- This is the arm of a multirotor drone, between a hinge sleeve and a motor pod.
- Datum: the floor of the sleeve's bore. The sleeve grips 35.05 mm diameter from 0 to 63 mm. The pod grips the same diameter from 383 to 438 mm.
- A 7 mm cross post is glued through the arm at each end: horizontal at 32 mm, vertical at 420 mm.
- The rotor's axis stands at 496 mm and pulls up with 82 N at full thrust.
- The arm folds down about a pin 16 mm inboard of the datum. If it is dropped, a stop at the hinge catches it with 100 N m.
- Two 4 mm power leads and a 2.5 mm signal lead run inside.
- Outdoors, in dust and chemical fog. It must be replaceable from locally sold stock.
- 360 a year.

Both clamps want a round 35 mm outside and the leads want a hollow inside, so this is stock tube, sawn and cross-drilled. Aluminium 6061-T6 is sold locally in this size, and anodising protects it from the fog.

In flight the bending peaks at the sleeve's mouth: 82 N x 433 mm = 35.5 N m. A 1 mm wall has a section modulus of 883 mm³, which gives 40 MPa, far below yield. A dropped arm loads it more: the stop's 100 N m, taken whole, give 113 MPa, still under half of the 240 MPa yield.

The length is 434 mm. The tube meets the sleeve's floor and stops 4 mm short of the end of the pod's seat, so the floor alone sets its position.

Each post hole is 7.1 mm, which leaves room for glue. The inner pair lies at the sides, where vertical bending is near zero. The outer pair cuts top and bottom, but the moment there is only 6 N m in flight, about 10 MPa. A caught drop brings 100 N m x 76 / 512 = 15 N m, about 23 MPa.

The part in FreeCAD (millimetres):

```python
"""Arm tube."""

import FreeCAD as App
import Part
from FreeCAD import Vector

X = Vector(1, 0, 0)
Y = Vector(0, 1, 0)
Z = Vector(0, 0, 1)
ROTOR_R = 750
FOLD_R = 250
ARM_D, TUBE_WALL, TUBE_X, TUBE_L = 35, 1, 4, 434
SLEEVE_PIN_X = 36
TUBE_POST_D = 7
TUBE_POST_HOLE = TUBE_POST_D + 0.1
POD_PIN_X = -76


def bore(d, x, way):
    """A cutter right through the tube at x, along way."""
    return Part.makeCylinder(d / 2, 2 * ARM_D, Vector(x, 0, 0) - way * ARM_D, way)


TUBE_POSTS = [(SLEEVE_PIN_X, Y), (ROTOR_R + POD_PIN_X - FOLD_R, Z)]

tube = Part.makeCylinder(ARM_D / 2, TUBE_L, Vector(0, 0, 0), X)
tube = tube.cut(Part.makeCylinder(ARM_D / 2 - TUBE_WALL, TUBE_L, Vector(0, 0, 0), X))
for x, way in TUBE_POSTS:
    tube = tube.cut(bore(TUBE_POST_HOLE, x - TUBE_X, way))

result = tube
Part.show(result)
```
